- Needed: 400 a year, two in each robot arm.
- Job: holds a 50 W servo motor on a casting and lets a fitter tension its toothed belt.
- Motor, with its shaft as the datum: flange 40 mm square and 6 thick, Ø30 pilot standing 2.5 mm proud, two 4.5 mm holes on a 46 mm circle at 45° and 225°. It hangs behind the plate, through the casting.
- Casting: flat face with a window 45 mm along the belt and 42 mm across it. Two M4 threads lie 27 mm either side of the shaft, across the belt.
- Adjustment: ±1.5 mm along the belt, which at one of the two joints runs 24° askew to the window.
- Load: belt force of about 30 N at peak torque, 20.5 mm in front of the casting's face.
- Dry, inside a closed housing.

Along the belt I keep the plate as narrow as the motor, so it rests on the casting only at the window's two other sides. That gives the shape: a 40 mm body with two tapering ears, 68 mm over their tips. Each ear has a slot 4.5 mm wide whose end centres are 3 mm apart, which is the ±1.5 mm asked for where the belt runs in line with the window. Where it runs 24° askew, 1.5 mm of slide gives only 1.5 mm × cos 24° = 1.37 mm along the belt. The M4 screws' play in the slots adds 0.25 mm at each end, and 1.75 mm × cos 24° = 1.6 mm is enough.

The motor's screws come from behind its flange, so the plate itself must hold their threads. In 4 mm of steel an M4 thread is as long as its diameter. The belt's moment is only 30 N × 20.5 mm = 0.6 N m, so the thread decides the thickness.

A Ø30.3 hole takes the pilot with 0.15 mm of play all round. The belt's tension sets the position, so a closer fit would gain nothing. The whole outline is flat: DC01 sheet, laser-cut, with two holes tapped and then zinc-plated. DC01 is normally rolled only up to 3 mm; if it can't be had in 4 mm, pickled hot-rolled DD11 does as well.

CAD program (OpenSCAD, mm):

```openscad
// Motor plate.

$fn = 96;

CLEAR_M4 = 4.5;

// M50 motor
M50_square = 40;
M50_pilot = 30;
M50_pcd = 46;
M50_screw = 4;
M50_screws = 2;

PLATE_T = 4;
PLATE_SLOTS = 27;
PLATE_SLIDE = 3;

half = M50_square / 2;
ear = PLATE_SLOTS + 7;
corner_r = 4;

module outline() {
    offset(r = corner_r) offset(delta = -corner_r)
        polygon([
            [half, -half], [half, half], [8, ear], [-8, ear],
            [-half, half], [-half, -half], [-8, -ear], [8, -ear]
        ]);
}

module slot(length, d) {
    hull()
        for (s = [-1, 1])
            translate([s * length / 2, 0]) circle(d = d);
}

module plate_holes() {
    for (s = [-1, 1])
        translate([0, s * PLATE_SLOTS]) slot(PLATE_SLIDE, CLEAR_M4);
}

module motor_holes() {
    for (k = [0 : M50_screws - 1])
        rotate(45 + 360 * k / M50_screws)
            translate([M50_pcd / 2, 0]) circle(d = M50_screw);
}

linear_extrude(height = PLATE_T)
    difference() {
        outline();
        circle(r = M50_pilot / 2 + 0.15);
        plate_holes();
        motor_holes();
    }
```
